Needed 600 times a year, this rail stiffens the right side wall of a tracked mower along the line of its lift pivots. The datum is the front pivot's axis on the wall's inner face. Pivot bosses 24.6 mm across and 45.5 mm long stand inwards from the wall at the datum and 316 mm behind it. A cross member's web ends 87.6 mm ahead; its 3.4 mm top plate has its underside 10.6 mm above the pivots and reaches to 57 mm ahead. The actuator's bracket lies flat against the rail, 28.5 mm from the wall and 191 to 241 mm behind the datum. Windows in the wall begin 22 mm above the pivots, and the mowing deck rises to 58 mm below them. A slot in the wall, 229 mm behind the datum, can locate the rail. On a side slope the wall twists it with 141 N m, in rain and wet clippings.

An open strip would resist twist poorly, so the rail is a channel that closes against the wall into a box. It is 56 mm high and 28.5 mm deep, in 2.28 mm S235. The box encloses about 1,600 mm², so 141 N m gives a shear stress of 141,000 / (2 × 1,600 × 2.28) = 19 MPa. Mild steel is enough, and it welds easily.

The blank is laser-cut and bent twice. The channel runs 491 mm, from the cross member's web past both pivots. A notch at the front end lets the cross member's top plate in. The web has 25 mm holes, so the bosses pass through and can be welded at the wall and at the rail; drilling these holes after bending keeps them in line with the wall's. A 20 mm tab on the upper flange enters the wall's slot and sets the rail's place before welding.

The part in build123d (millimetres):

```python
"""Right rail."""

import math
from functools import cache
from build123d import *

TRAY_T = 2.28
PLATE = 3.42
STOUT = 4.76
TRAY_R = 2.5
BODY_Y = 297  # outer face of a side wall
BAY_Y = BODY_Y - STOUT  # the walls are as thick as the lower track's side load on a 45 degree slope asks
RAIL_Z, RAIL_TAB = 316, (-52, 20)  # a side rail's top, and its tab's x and length
RAIL_END_X, RAIL_FOOT_Z, RAIL_HOLE = 122, 260, 25
MEMBER_X, MEMBER_Z = (-402, -372, -338), (278, 308)  # ledge, web and top of the cross member
PIVOT_Z = 294
FRONT_PIVOT_X = -281
REAR_PIVOT_X = 35
BRACKET_Y = 259
RAIL_Y = BRACKET_Y + STOUT
DOWN = (Align.CENTER, Align.CENTER, Align.MAX)


def outline(*corners):
    """A face from corners (x, y) or (x, y, radius); ("arc", x, y) bends an edge through that point."""
    edges, via, last = [], None, corners[0]
    for corner in (*corners[1:], corners[0]):
        if corner[0] == "arc":
            via = corner[1:]
            continue
        edges.append(Edge.make_three_point_arc(last[:2], via, corner[:2]) if via else Edge.make_line(last[:2], corner[:2]))
        via, last = None, corner
    face = Face(Wire(edges))
    for x, y, radius in (c for c in corners if len(c) == 3 and c[0] != "arc"):
        face = face.fillet_2d(radius, [min(face.vertices(), key=lambda v: math.hypot(v.X - x, v.Y - y))])
    return face if face.normal_at().Z > 0 else -face


def folded(line, t, r):
    """The section of a bent sheet that lies to the left of a line of corners."""
    ways = [(Vector(b) - Vector(a)).normalized() for a, b in zip(line, line[1:])]
    near, far = [], []
    for point, a, b in zip(line, ways[:1] + ways, ways + ways[-1:]):
        other = Vector(point) + Vector(-a.Y - b.Y, a.X + b.X) * (t / (1 + a.dot(b)))
        turn = a.cross(b).Z
        radii = ((), ()) if abs(turn) < 1e-9 else ((r + t,), (r,)) if turn > 0 else ((r,), (r + t,))
        near.append((*point, *radii[0]))
        far.append((other.X, other.Y, *radii[1]))
    return outline(*near, *far[::-1])


def side_view(x=0, z=0, y=0):
    """A plane for sketches in the machine's x and z, for a piece whose origin lies at x, z. It faces -y."""
    return Plane((-x, y, -z), (1, 0, 0), (0, -1, 0))


def end_view(y=0, z=0, x=0):
    """The same for sketches in y and z. It faces +x."""
    return Plane((x, -y, -z), (0, 1, 0), (1, 0, 0))


PIVOTS_X = (FRONT_PIVOT_X, REAR_PIVOT_X)


@cache
def make_right_rail():
    """Closes the wall's band to a box, from the cross member to 87 mm behind the rear pivot.

    x runs to the rear and y out of the machine. The wall's inner face is y = 0, the pivots' height is z = 0, and the front pivot lies at x = -281.
    """
    start, depth, under = MEMBER_X[1] + PLATE, RAIL_Y - BAY_Y, MEMBER_Z[1] - PLATE
    with BuildPart() as rail:
        extrude(end_view(0, PIVOT_Z, start) * folded([(0, RAIL_Z), (depth, RAIL_Z), (depth, RAIL_FOOT_Z), (0, RAIL_FOOT_Z)], TRAY_T, TRAY_R), RAIL_END_X - start)
        with BuildSketch(side_view(0, PIVOT_Z)):
            add(outline((start, under - 4), (start + 4, under), (MEMBER_X[2] + 1, under), (MEMBER_X[2] + 1, RAIL_Z), (start, RAIL_Z)))  # for the cross member's top
            with Locations(*[(x, PIVOT_Z) for x in PIVOTS_X]):
                Circle(RAIL_HOLE / 2)
        extrude(amount=-depth, mode=Mode.SUBTRACT)
        with Locations((RAIL_TAB[0], STOUT / 2, RAIL_Z - PIVOT_Z)):
            Box(RAIL_TAB[1], STOUT, TRAY_T, align=DOWN)
    return rail.part


result = make_right_rail()
```
